We need the partition that carries the oil filter across a litter drone's bin. The bin is moulded polyethylene, 450 mm wide inside, with a 27 mm radius between floor and sides; its walls vary by a millimetre or so.

Heights are from the inner floor, widths from the centreline. The filter is a flat panel, 404 wide and 610 high, which stands on the floor against the partition's front face. Water passes the panel through openings within 128 each side, between heights 79 and 401. Above that it is closed, apart from a finger slot, 120 wide and between heights 552.5 and 587.5, which lies clear of the water and by which the panel is drawn up and out. Two polyethylene guide strips go on the front face, from 189.5 to 219.5 each side, between heights 88 and 542.

About 5 l/s flows through, with a few millimetres of head. The bin must drain past the partition when it is lifted. It lives in sea water, and weight counts. 20 a year.

The bin and the guide strips are polyethylene, so HDPE lets me weld everything without a screw or a hole. A flat 10 mm plate, routed to outline, needs no tool at 20 a year.

It is 447 mm wide. The 1.5 mm left at each side takes up the moulding's scatter and is filled by the weld. It reaches 610 mm up, to the top of the filter panel.

The lower window is 360 x 370 mm, from height 35 to 405, so it clears every opening in the panel. The panel closes the region above, so a second window of 360 x 150 mm there saves weight, about 0.5 kg. Alone, it wouldn't let the panel be lifted by its slot: the window ends at height 580, 7.5 mm below the slot's top, and a closed 30 mm bar above it would stop the fingers as they rise. So the middle 140 mm of that bar is cut away, from the window up through the top edge, which leaves 10 mm beside the slot at each end. A 25 mm bridge between the windows ties the sides together.

Beside the windows 43.5 mm of plate remains, which carries the 30 mm guide strips. The bottom corners are cut off by 45 mm. They clear the floor's radius and let the bin drain.

CAD program (build123d, mm):

```python
"""Bulkhead. Carries the oil filter before its window; the filter's frame covers the upper one. Its lower corners are limber holes, and the weld fills the gap at its sides. Heights in the program count from the bin's underside, 5 below its inner floor."""

from build123d import *

BIN_WALL = 5
BIN_HALF = 230
BIN_INSIDE = BIN_HALF - BIN_WALL
LIMBER = 45
SLAB, WELD_GAP = 10, 1.5  # polyethylene plate welded into the bin
BULKHEAD_TOP = 615
WINDOW, WINDOW_Z, UPPER_WINDOW, UPPER_WINDOW_Z = (360, 370), 225, (360, 150), 510
FINGER_GAP = 140  # behind the filter's finger slot, open at the top so that the fingers can rise with it
CUT = Mode.SUBTRACT

half = BIN_INSIDE - WELD_GAP
with BuildPart() as bulkhead:
    with BuildSketch(Plane.XZ) as outline:
        with Locations((0, BIN_WALL)):
            Rectangle(2 * half, BULKHEAD_TOP - BIN_WALL, align=(Align.CENTER, Align.MIN))
        chamfer(outline.vertices().group_by(Axis.Y)[0], LIMBER)
        with Locations((0, WINDOW_Z)):
            RectangleRounded(*WINDOW, 15, mode=CUT)
        with Locations((0, UPPER_WINDOW_Z)):
            RectangleRounded(*UPPER_WINDOW, 15, mode=CUT)
        with Locations((0, BULKHEAD_TOP)):  # from the upper window out through the top edge
            Rectangle(FINGER_GAP, BULKHEAD_TOP - UPPER_WINDOW_Z, mode=CUT)
    extrude(amount=-SLAB)

result = bulkhead.part
```
